On this toy the left front wing of a car is also a dinosaur's foreleg. It carries a show wheel, hinges a claw and is turned 70° by a crank in the body.

Datum: the wheel's axis, y rearward, z up; x from the toy's centre plane.
- Wheel: 38 mm, outer face at x 56.5, inner at x 46. It spins on a 3 mm headed steel axle, knurled where it is pressed into your part; the head's underside is at x 52.7, the tip at 37.7.
- Crank: hexagon, 7 mm across flats, at y 6, z 15, from x 37.7 to 41.4. A 2.3 mm screw from outside holds it. It brings up to 0.72 N m.
- Claw: pivots at y -38.6, z 4.8, centred on x 45, and turns up 74°. It has a 7.4 mm sleeve with a rubber ring for friction, a slot 8.3 mm wide and 6.9 mm of radius round the pivot.
- The body's side is at x 32, but its 11.6 mm bearing round the crank stands out to x 37.5; the floor is at z -20.

It must look like bodywork. 200,000 a year.

Wheel, crank and claw all turn about axes along x, so a single sideways draw makes every bore. It is an ABS moulding, coloured through, because scratches on a wing would show in paint.

The outside is a rounded shell from x 34 to 55. Inside it is hollowed to about 1.2 mm and follows the wheel well, which has a 20.2 mm radius: 1.2 mm round the tyre. The well's floor is at x 43.5, 2.5 mm behind the wheel.

The forearm, in front of the well, keeps that thickness at its outer face. A hollow that stopped at x 49 would leave 2.5 mm there, and 3.8 mm at the upper chevron, and the face would show sink marks. So the hollow runs to x 50.3 and follows the chevrons from behind, which leaves 1.2 mm.

From the well's floor a boss runs inward to the crank. Its hexagonal socket is 6.94 mm across flats, a light press. At 0.72 N m the loaded half of each flat sees about 16 MPa on average. A second boss takes the wheel's axle 8.1 mm deep in a 2.96 mm bore.

At the front, a lug 8 mm wide with a 6.1 mm radius fits the claw's slot. Its 7.6 mm bore gives the sleeve 0.2 mm of play. The rubber ring needs a smooth wall to rub on. If the bore's two cores met at x 45, right under the ring, flash would chafe it, so they meet 2 mm further inward, at x 43.

The model, in FreeCAD:

```python
"""Front arch left. Here z counts from the floor, 20 mm below the wheel's axis."""

import math
import FreeCAD as App
import Part
from FreeCAD import Vector

WALL, SKIN = 1.5, 1.2  # walls that carry, and walls that only cover
DRAFT, FIT_DRAFT = 1.0, 0.55
PLAY = 0.2  # on the diameter of every moulded pivot
GRIP = 0.06  # interference of a press fit
KNURL_GRIP = 0.04
CLEAR_D = 2.6
HEAD_ROOM_D = 5.0
WHEEL_Z = 20
SHOULDER = (6, 35)
WRIST = (-38.6, 24.8)
KEY_AF, KEY_X = 7, (37.7, 41.4)  # the crank's hexagon, pressed into its leg
FRONT_LEG_X = (34, 55)
CLAW_X = 45
SHOULDER_SEAT_X = 42.6
WHEEL_W = 11
WELL_R = 20.2
WELL_DEPTH = 11.5
WHEEL_PROUD = 1.5
STUB_D = 3.0
LUG_HALF, LUG_R, WRIST_D = 4, 6.1, 7.4


def polar(centre, radius, angle):
    return centre[0] + radius * math.cos(math.radians(angle)), centre[1] + radius * math.sin(math.radians(angle))


ARC = "arc"


def side(u, v, h):
    return Vector(h, u, v)


def oblong(u0, u1, v0, v1):
    return [(u0, v0), (u1, v0), (u1, v1), (u0, v1)]


def polygon(centre, radius, sides, start=0):
    return [polar(centre, radius, start + 360 * k / sides) for k in range(sides)]


def hexagon(across, centre=(0, 0)):
    return polygon(centre, across / math.sqrt(3), 6)


def arc_centre(a, m, b):
    p, q = m - a, b - a
    n = p.cross(q)
    centre = a + (n.cross(p) * q.dot(q) + q.cross(n) * p.dot(p)) * (1 / (2 * n.dot(n)))
    return centre, n.normalize()


def stretches(outline, inset=0.0):
    """The lines and arcs of an outline as [start, point on the arc or None], moved inward by inset."""
    out, flat = [], [Vector(p[0], p[1], 0) for p in outline]
    for k, p in enumerate(outline):
        if p[2:] == (ARC,):
            out[-1][1] = flat[k]
        else:
            out.append([flat[k], None])
    if not inset:
        return out
    up = Vector(0, 0, math.copysign(1, sum(a.cross(b).z for a, b in zip(flat, flat[1:] + flat[:1]))))
    normals = []
    for (a, m), (b, _) in zip(out, out[1:] + out[:1]):
        centre, axis = arc_centre(a, m, b) if m is not None else (None, None)
        normals.append([up.cross(b - a if m is None else axis.cross(p - centre)).normalize() for p in (a, a if m is None else m, b)])
    return [[a + (normals[k - 1][2] + normals[k][0]) * (inset / (1 + normals[k - 1][2].dot(normals[k][0]))),
             None if m is None else m + normals[k][1] * inset] for k, (a, m) in enumerate(out)]


def level(view, outline, h, inset=0.0):
    """An outline laid in a view at height h."""
    ring = [(view(a.x, a.y, h), None if m is None else view(m.x, m.y, h)) for a, m in stretches(outline, inset)]
    return [(a, m, b) for (a, m), (b, _) in zip(ring, ring[1:] + ring[:1])]


def edge(a, m, b):
    return Part.makeLine(a, b) if m is None else Part.Arc(a, m, b).toShape()


def poles(a, m, b):
    """A line or arc as three weighted poles."""
    middle = (a + b) * 0.5
    if m is None:
        return [a, middle, b], [1.0, 1.0, 1.0]
    centre = arc_centre(a, m, b)[0]
    weight = (middle - centre).Length / (a - centre).Length
    return [a, centre + (middle - centre) * (1 / weight ** 2), b], [1.0, weight, 1.0]


def band(low, high):
    """The face between two stretches: a plane, cylinder or cone wherever it can be one."""
    (a, m, b), (c, n, d) = low, high
    if m is None and n is None and abs((b - a).cross(c - a).normalize().dot(d - a)) < 1e-7:
        return Part.Face(Part.makePolygon([a, b, d, c, a]))
    if m is not None and n is not None:
        (centre, axis), (other, _) = arc_centre(a, m, b), arc_centre(c, n, d)
        if ((c - a) - (d - b)).Length + ((c - a) - (n - m)).Length < 1e-7:
            return edge(a, m, b).extrude(c - a)
        if (other - centre).cross(axis).Length + abs((a - centre).cross(axis).dot(c - centre)) + abs((b - centre).cross(axis).dot(d - centre)) < 1e-6:
            turn = math.degrees(math.atan2((a - centre).cross(b - centre).dot(axis), (a - centre).dot(b - centre))) % 360
            return Part.makeLine(a, c).revolve(centre, axis, turn)
    return Part.makeRuledSurface(edge(*low), edge(*high))


def rounded(*three):
    """The face that rounds off the corner in the middle one of three stretches."""
    surface = Part.BezierSurface()
    surface.increase(2, 2)
    for i, stretch in enumerate(three, 1):
        for j, (point, weight) in enumerate(zip(*poles(*stretch)), 1):
            surface.setPole(i, j, point, weight)
    return surface.toShape()


def lofted(*levels, blend=()):
    """A solid through levels. A level whose index is in blend is the corner that a round cuts off between its neighbours."""
    faces, k = [Part.Face(Part.Wire([edge(*s) for s in end])) for end in (levels[0], levels[-1])], 0
    while k < len(levels) - 1:
        if k + 1 in blend:
            faces += [rounded(*three) for three in zip(*levels[k:k + 3])]
        else:
            faces += [band(*pair) for pair in zip(levels[k], levels[k + 1])]
        k += 2 if k + 1 in blend else 1
    skin = Part.makeCompound(faces)
    skin.sewShape()
    return Part.makeSolid(skin.Shells[0])


def pad(view, outline, h0, h1, draft=DRAFT, bevel=0.0, inset=0.0):
    """An outline drawn from h0 to h1, narrowing by the draft, with a bevel at h1."""
    knee = h1 - math.copysign(bevel, h1 - h0)
    lean = inset + abs(knee - h0) * math.tan(math.radians(draft))
    return lofted(level(view, outline, h0, inset), level(view, outline, knee, lean), *([level(view, outline, h1, lean + bevel)] if bevel else []))


def turning(view, at, profile):
    """A round feature at (u, v) from its (diameter, h) steps."""
    origin, axis = view(*at, 0), view(0, 0, 1)
    corners = [(0, profile[0][1]), *profile, (0, profile[-1][1]), (0, profile[0][1])]
    # The seam lies at the bottom, where the wheel well is open
    return Part.Face(Part.makePolygon([view(at[0], at[1] - d / 2, h) for d, h in corners])).revolve(origin, axis, 360)


def post(view, at, d, h0, h1, draft=DRAFT):
    """A round boss, peg or hole of diameter d at h0, narrowing by the draft toward h1."""
    return turning(view, at, [(d, h0), (d - 2 * abs(h1 - h0) * math.tan(math.radians(draft)), h1)])


def rod(view, at, d, h0, h1):
    return post(view, at, d, h0, h1, 0)


def hole(view, at, d, h0, h1, lead=0.3):
    """A hole with a lead-in at its mouth h0 and diameter d at h1. A deep one has draft."""
    mouth = d + 2 * (abs(h1 - h0) - lead) * math.tan(math.radians(FIT_DRAFT)) * (abs(h1 - h0) > 3)
    return turning(view, at, [(mouth + 2 * lead, h0), (mouth, h0 + math.copysign(lead, h1 - h0)), (d, h1)])


def pin_hole(view, at, d, h0, h1, lead=0.3):
    """A straight seat for a steel pin, with a lead-in at h0."""
    return turning(view, at, [(d + 2 * lead, h0), (d, h0 + math.copysign(lead, h1 - h0)), (d, h1)])


def wheel_well(y, face_x, grown=0.0):
    """The well for a show wheel, open below."""
    mouth, floor = [(y + 20, WHEEL_Z), (y - 20, WHEEL_Z), (y - 17.4, 0), (y + 17.4, 0)], face_x - WELL_DEPTH - grown
    well = post(side, (y, WHEEL_Z), 2 * (WELL_R + grown), floor, face_x + 1, -DRAFT)
    return well.fuse(pad(side, mouth, floor, face_x + 1, -DRAFT, inset=-grown)).removeSplitter()


def stub_boss(y, face_x):
    """Boss and bore for a stub axle."""
    floor, end, at = face_x - WELL_DEPTH, face_x + WHEEL_PROUD - WHEEL_W + 0.3, (y, WHEEL_Z)
    return turning(side, at, [(6.4, floor - 6.4), (6.7, floor - 0.5), (6.4, end)]), pin_hole(side, at, STUB_D - KNURL_GRIP, end, floor - 6.4)


def make_front_arch_left():
    rim_x, face_x = FRONT_LEG_X
    floor = face_x - WELL_DEPTH
    rim = [(-25.9, 5.8), (-26.3, 30), (-23.8, 38, ARC), (-17.3, 44.3), (-7.5, 50.3, ARC), (3, 53.6), (6.5, 53.8, ARC), (10, 52.8), (16.2, 48.9, ARC),
           (21.8, 43.9), (26.8, 39, ARC), (30, 32), (29, 20, ARC), (25.4, 8), (19, 7.2), (18, 9), (-18, 9), (-19.4, 5.2)]
    crease = [(-22, 6.8), (-22.6, 29.5), (-20.6, 35.6, ARC), (-15.8, 40.9), (-7.2, 43, ARC), (3, 43.6), (6.2, 43.4, ARC), (9.4, 42.9), (15, 42, ARC),
              (20.2, 40.6), (24.4, 37, ARC), (27, 31.4), (26.2, 20, ARC), (23.4, 9.4), (19.3, 8.4), (18.3, 10), (-18.3, 10), (-19.8, 6.3)]
    forearm = [(-31.4, 7), (-31.4, 30.6), (-24, 30.3), (-23.4, 6.2)]
    lug = [polar(WRIST, LUG_R, 80), (*polar(WRIST, LUG_R, 170), ARC), polar(WRIST, LUG_R, 275), (-37.2, 8.2), (-30.6, 7.4), (-30.6, 30.2)]
    cap = [(-19.6, 46), (-15.8, 41.2), (-7.2, 43.3, ARC), (3, 43.9), (9.4, 43.2), (15, 42.3, ARC), (20.2, 40.9), (24, 46), (24, 60), (-19.6, 60)]
    boss, bore = stub_boss(0, face_x)
    part = lofted(level(side, rim, rim_x), level(side, rim, 46.5, 0.25), level(side, rim, 53, 0.45), level(side, crease, face_x), blend=[2])
    part = part.fuse(lofted(level(side, forearm, rim_x, 0.1), level(side, forearm, CLAW_X - LUG_HALF), level(side, forearm, 50.7, 0.15), level(side, forearm, 51.5, 0.95))).removeSplitter()
    # Raised cap of the wing
    raised = lofted(level(side, rim, rim_x, -0.4), level(side, rim, 46.7, -0.15), level(side, rim, 53.4, 0.05), level(side, crease, face_x + 0.3, -0.2), blend=[2])
    part = part.fuse(raised.common(pad(side, cap, rim_x, face_x + 1, FIT_DRAFT, inset=-0.2))).removeSplitter()
    part = part.cut(wheel_well(0, face_x))
    grown = wheel_well(0, face_x, SKIN)
    hollow = lofted(level(side, rim, rim_x - 1, SKIN), level(side, rim, 48, SKIN + 0.35), level(side, rim, 50.2, SKIN + 0.7), level(side, crease, face_x - SKIN, 1))
    part = part.cut([hollow.cut(grown),
                     pad(side, oblong(-29.8, -23, 9, 28.8), rim_x - 1, 51.5 - SKIN).cut(grown)])
    # Lug for the claw, and the chevrons on the forearm
    part = part.fuse([pad(side, lug, CLAW_X - LUG_HALF, CLAW_X + LUG_HALF, draft=0.8),
                      pad(side, [(-31, 28.4), (-29, 27), (-25, 28.2), (-25, 23.6), (-29, 21.4), (-31, 22.8)], 51, 52.8, bevel=0.5),
                      pad(side, [(-30.6, 15.8), (-25, 14.6), (-25, 7.4), (-30.6, 8)], 51, 52.3, bevel=0.4)]).removeSplitter()
    # The claw's bore, whose cores meet clear of the rubber ring; recesses behind the chevrons; the lug's hollow
    part = part.cut([*[hole(side, WRIST, WRIST_D + PLAY, CLAW_X + s * LUG_HALF, CLAW_X - 2) for s in (1, -1)],
                     pad(side, [(-29.4, 23.2), (-28.9, 22.9), (-26.2, 24.4), (-26.2, 26.5), (-29.4, 25.6)], 50, 52.8 - SKIN),
                     pad(side, [(-29.4, 9.4), (-26.2, 9.4), (-26.2, 13.6), (-29.4, 14.3)], 50, 52.3 - SKIN),
                     pad(side, [(-35.8, 9.6), (-31.5, 9.1), (-31.5, 28.8), (-33.5, 28.9), (-33.5, 21), (-36.4, 17.6)], CLAW_X - LUG_HALF - 1, CLAW_X + LUG_HALF - WALL)])
    # Shoulder socket and stub axle boss
    part = part.fuse([post(side, SHOULDER, 10.5, floor - 0.5, KEY_X[0]), boss]).removeSplitter()
    part = part.cut([shoulder_key(KEY_AF - GRIP), pad(side, hexagon(KEY_AF + 0.6, SHOULDER), KEY_X[0] - 0.1, KEY_X[0] + 0.3, draft=45), rod(side, SHOULDER, CLEAR_D, KEY_X[0], floor),
                     post(side, SHOULDER, HEAD_ROOM_D, SHOULDER_SEAT_X, floor + 1, -DRAFT), bore])
    return part.removeSplitter()


def shoulder_key(across):
    """The end of a shoulder crank, and its socket."""
    return pad(side, hexagon(across, SHOULDER), KEY_X[0] - 0.1, KEY_X[1], FIT_DRAFT)


result = make_front_arch_left()
Part.show(result)
```
